- Carries a 3.4 mm bundle of wires through the middle of a robot's wrist joint, and turns an encoder magnet at the back with the joint's output. Two per robot, 120 a year.
- Datum: output face z 0, z running back along the joint's axis.
- Output ring: bore 6.02 mm, z 0 to 14.5.
- Motor shaft round the tube: bore 7 mm, up to 3790 rpm relative to it.
- Magnet ring: bore 6.04 mm, z 67.9 to 70.2, 3 g, magnetised across its diameter and read by a Hall chip.
- A fixed plastic guard reaches into the tube from behind: 4.76 mm diameter from z 68.2. Its collar starts at z 71.4.
- No load but the magnet. The wires twist as the joint turns and must not chafe.

The tube has to fit between a fast shaft and a bundle of wires, so its wall must be thin. Drawn stainless tube of 6 × 0.5 mm leaves 0.5 mm to the shaft all round, and a 5 mm bore for the wires and the guard.

Annealed stainless 304 is practically non-magnetic, so it does not draw the magnet's field away from the Hall chip. Cold drawing makes it slightly magnetic, so the tube is ordered annealed after drawing.

The tube is cut and faced to 70.9 mm. It starts flush with the output face, passes through the magnet ring and stops 0.5 mm short of the guard's collar. Both rims are countersunk inside so that no sharp edge meets the wires. Ring and magnet slide on with 0.02 and 0.04 mm of play, which is room for adhesive. Ordinary drawn tube can be 0.1 mm off its nominal outside and would jam in the ring, so this one is ordered drawn or ground to 6 mm +0/−0.02. At the lower limit the play in the ring is 0.04 mm; tilted through it, the tube's back end would stand 0.18 mm off the axis, and the guard has only 0.12 mm all round. The back end is therefore held central while the ring's adhesive sets.

The part in CadQuery (millimetres):

```python
"""Wire tube 14."""

import cadquery as cq

# One size of joint. Its z runs back from the output face.
bearing = (50, 12, 34)  # crossed roller bearing: outside, height, output ring
cup = (35.6, 12.5, 23, 3)  # flexspline: pitch diameter, length to the circular spline, boss, boss thickness
spline = (6, 38)  # circular spline: width, pilot
motor = (40, 12, 25.5, 17, 3.5)  # outside, stack, stator bore, rotor bore, end winding
tube = 6  # wire tube, outside
brake = (39, 2, 2, 0.3)  # spring-applied: diameter, height, height under the standoffs, N m
WASHER_ROOM = 0.7

case_z = bearing[1] + cup[1] + spline[0]
stack_z = case_z + 12 + WASHER_ROOM
flange_z = stack_z + motor[1] + motor[4] + 1
back_z = flange_z + 3.5
encoder_z = back_z + brake[1] + 0.5


def wire_tube_drawing():
    """Both rims are countersunk."""
    bore, outside, length = tube / 2 - 0.5, tube / 2, encoder_z + 5.2
    return [(bore, 0.15), (bore + 0.25, 0), (outside, 0), (outside, length), (bore + 0.25, length), (bore, length - 0.15)]


section = wire_tube_drawing()

result = cq.Workplane("XZ").polyline(section).close().revolve(360, (0, 0), (0, 1))
```
